Design the mount for a waving arm's bearings. Its centre is the datum, on the end of a level 40 × 40 × 2 steel bar.

- Outer face: two UCP204 pillow blocks stand upright, 40 mm in front of and behind the centre. Each has M10 bolts 95 mm apart, and two 5 mm spring pins 114 mm apart, 12 mm outboard of its bolts. The pins are drilled through after setting.
- Two rubber buffers with M8 × 20 studs sit 48 mm above and below the centre.
- Inner face: a 5 mm upright plate butts on, 20 to 25 mm behind the centre. A 5 × 40 rib runs on down from the lower edge, 20 to 60 mm behind.

A push on the arm pulls one bearing off with 1.7 kN and presses the other on. A buffer takes up to 2.3 kN. The back can't be reached with a spanner once the skin is on. We build 12 a year.

With no spanner behind, every screw needs its thread in the plate itself. That sets the thickness: 10 mm of S235 gives the M10 bolts one diameter of thread, and the M8 buffer studs more than that. The studs run on through, above and below the 40 mm bar.

The outline follows from the outermost holes. The spring pins lie at ±52 and ±57 mm; 10 mm of edge beyond them gives 124 × 134 mm. The lower edge then meets the rib over 32 of its 40 mm, and the 10 mm corner radii clear the pins.

The plate is laser-cut flat, with the pin holes drilled to 5 mm and the threads tapped before welding, while it still lies flat on the drill table. The pin holes have nothing behind them, so the bearing feet can be drilled from them once the shaft runs freely. It is painted after welding, with the threads masked.

The model, in build123d:

```python
"""Shoulder plate, drawn lying flat. The origin is its centre on the bar's end; x points to the rear, y up and z out toward the bearings."""

from build123d import *

THICK = 10
BUFFER_THREAD = 8
ARM_BUFFER_AT = 48
BLOCK_PITCH = 80
PIN_D = 5
UCP_PINS = (114, 12)
SHOULDER_PLATE = (124, 134)
CORNER = 10
UCP_BOLTS = 95


def grid(x, y):
    return [(i * x / 2, j * y / 2) for i in (-1, 1) for j in (-1, 1)]


def rounded(w, h, r=CORNER):
    with BuildSketch() as outline:
        RectangleRounded(w, h, r)
    return outline.sketch


BLOCK_PINS = grid(BLOCK_PITCH + 2 * UCP_PINS[1], UCP_PINS[0])
outline = rounded(*SHOULDER_PLATE)
thickness = THICK
holes = [(10, grid(BLOCK_PITCH, UCP_BOLTS)), (PIN_D, BLOCK_PINS), (BUFFER_THREAD, [(0, -ARM_BUFFER_AT), (0, ARM_BUFFER_AT)])]

with BuildPart() as flat:
    extrude(outline, amount=thickness)
    for d, places in holes:
        with Locations(*places):
            Hole(d / 2)

result = flat.part
```
